Two of these join a pallet truck's steering arm to its pivot: 600 a year. Origin at the pivot, z along the arm, y toward the truck.

- Pivot hub: 25 mm steel bar, lying across. The yoke's cheeks leave 52 mm between them.
- Arm: steel tube 90 x 40 x 3, starting at z 95, with 34 mm clear depth inside.
- A 900 N gas spring parks the arm. Its 24 mm wide eye sits between the two parts on an 8 mm pin at y −29, z 27.
- With the arm fully down, a fixed bar must catch the pair. Its face is then at z −12, from y −44 to −24.

Someone may lean on the grips with 500 N, 726 mm from the pivot, while the arm lies on that bar.

The leaning person is the worst case. Both lugs together see 500 N × 681 mm = 340 N m where they narrow toward the arm. I make them 8 mm thick and 33.8 mm deep, the most that slips inside the tube: 2 x 8 x 33.8² / 6 = 3,046 mm³, so 112 MPa, about half of S235's yield. They run to z 160, which gives 65 mm of overlap for welding.

A tail at the front ends flat at z −12 and lands on the bar. There each lug takes 500 × 726 / 34 / 2 = 5.3 kN, but the tail is 53 mm deep and sees only 20 MPa. The same tail carries the spring's pin.

The outline is laser cut, with a 25.3 mm hole for the hub. The pin's holes are reamed in line after welding, so the pin passes both lugs.

CAD program (CadQuery, mm):

```python
"""Tiller lug."""

import cadquery as cq

ARM = (90, 40)
ARM_WALL = 3
HUB_D = 25
LUG_T = 8
STRUT_EYE = (-29, 27)
STRUT_PIN = 8
TAIL = 44
TAIL_DROP = 12


def along(x):
    """Sketch axes y and z; it faces right."""
    return cq.Workplane("YZ", origin=(x, 0, 0))


def outline(points):
    """A plate of the lug's thickness; a third number rounds that corner."""
    plate = along(-LUG_T / 2).polyline([p[:2] for p in points]).close().extrude(LUG_T)
    for p in points:
        if len(p) > 2:
            corner = cq.selectors.NearestToPointSelector((0, p[0], p[1]))
            plate = plate.edges(corner).fillet(p[2])
    return plate


def make_tiller_lug():
    half, (y, z) = ARM[1] / 2 - ARM_WALL - 0.1, STRUT_EYE
    plate = outline([(22, -22, 21), (22, 20, 20), (half, 45), (half, 160), (-half, 160), (-half, z + 14), (y - 11, z + 11, 9),
                     (-TAIL, -TAIL_DROP, 3), (-20, -TAIL_DROP), (-12, -22, 12)])
    hub = along(-LUG_T / 2).circle((HUB_D + 0.3) / 2).extrude(LUG_T)
    pin = along(-LUG_T / 2).center(*STRUT_EYE).circle(STRUT_PIN / 2).extrude(LUG_T)
    return plate.cut(hub).cut(pin)


result = make_tiller_lug()
```
